When a gantry carriage overruns, this piece meets the end buffer before anything else does. It sits on the back of the carriage plate and must present its end 190 mm beyond the plate's side edge.

Measured inward from that edge, the plate has M12 threads at 15 and 65 mm and a 16 mm dowel hole at 40 mm, all on one horizontal line. The buffer face is 120 mm high and 90 mm deep, with its centre 25 mm above that line and 10 mm forward of the plate's back. Behind the plate there are 26 mm of free depth before a toothed rack, whose top is 20 mm below the line.

The stop sends 55 kN along the piece. It happens rarely, but nothing may bend or slip. One is fitted at each end of the carriage, so 24 a year.

55 kN of end thrust calls for a solid bar. I saw 50 x 20 mm bright S235 to 270 mm: 190 mm stands out and 80 mm lies on the plate. The 20 mm thickness leaves 6 mm to the rack.

Under a central thrust the bar alone would see 55,000 / 1000 = 55 MPa. At the outer screw hole, 13.5 mm wide, it would be 55,000 / (36.5 x 20) = 75 MPa.

But the buffer's centre lies off the bar's axis, so the thrust would come on the bar's upper front corner, 25 mm too high and 10 mm too far forward. That adds 55,000 x 25 / 8333 = 165 MPa and 55,000 x 10 / 3333 = 165 MPa, which makes 385 MPa against the yield of 235 MPa. It would also turn the bar about its one dowel with 1375 N m, or 27.5 kN across each screw, where friction holds about 6 kN. The dowel itself would see 55,000 / 201 = 274 MPa in shear, which is high for an unhardened pin.

So a 100 x 25 mm flat of the same steel, 190 mm long, is welded to the front of the bar where it stands out. The flat's inner end is milled square and bears on the plate's side edge, which is 24.5 mm thick, and the thrust goes straight into the plate. The flat reaches 50 mm above and below the line. That brings the buffer's centre inside its end face, and the same piece fits both ends of the carriage. The welds run along the bar's two long edges, clear of the plate.

Even if the flat carries the thrust alone, it sees 55,000 / 2500 = 22 MPa, plus 55,000 x 25 / 41,667 = 33 MPa and 55,000 x 2.5 / 10,417 = 13 MPa for the thrust's distance from its axis. That makes 68 MPa against 235 MPa. On the plate's edge, the 50 x 20 mm of contact centred on the thrust carries it at 55,000 / 1000 = 55 MPa.

The dowel and the two M12 screws only hold the bar in its place, flat on the plate. All three holes are drilled in a jig, the dowel hole to 15.5 mm. It is then reamed to 16 H7 through the plate's own hole, with the flat pressed hard against the edge, so that no gap there leaves the blow to the dowel.

The part in OpenSCAD (millimetres):

```openscad
// Striker. x = 0 is its inner end, 80 inside the plate's side edge, and x runs outward; z = 0 lies on the plate's back.

$fn = 96;

eps = 0.01;
clear_12 = 13.5;
striker_l = 270;
striker_w = 50;
striker_t = 20;
striker_screws = [15, 65];
striker_dowel = 40;
dowel_d = 16;
striker_lap = 80;  // lies on the plate
shoulder_w = 100;  // the flat in front of the bar, in line with the plate
shoulder_t = 25;

module hole(d, x) {
    translate([x, 0, -eps])
        cylinder(d = d, h = striker_t + 2 * eps);
}

difference() {
    // one profile per level, the shoulder reaching up into the bar
    union() {
        translate([0, -striker_w / 2, 0])
            cube([striker_l, striker_w, striker_t]);

        // welded on; its inner end bears on the plate's side edge
        translate([striker_lap, -shoulder_w / 2, -shoulder_t])
            cube([striker_l - striker_lap, shoulder_w, shoulder_t]);
    }

    for (x = striker_screws)
        hole(clear_12, x);
    hole(dowel_d, striker_dowel);
}
```
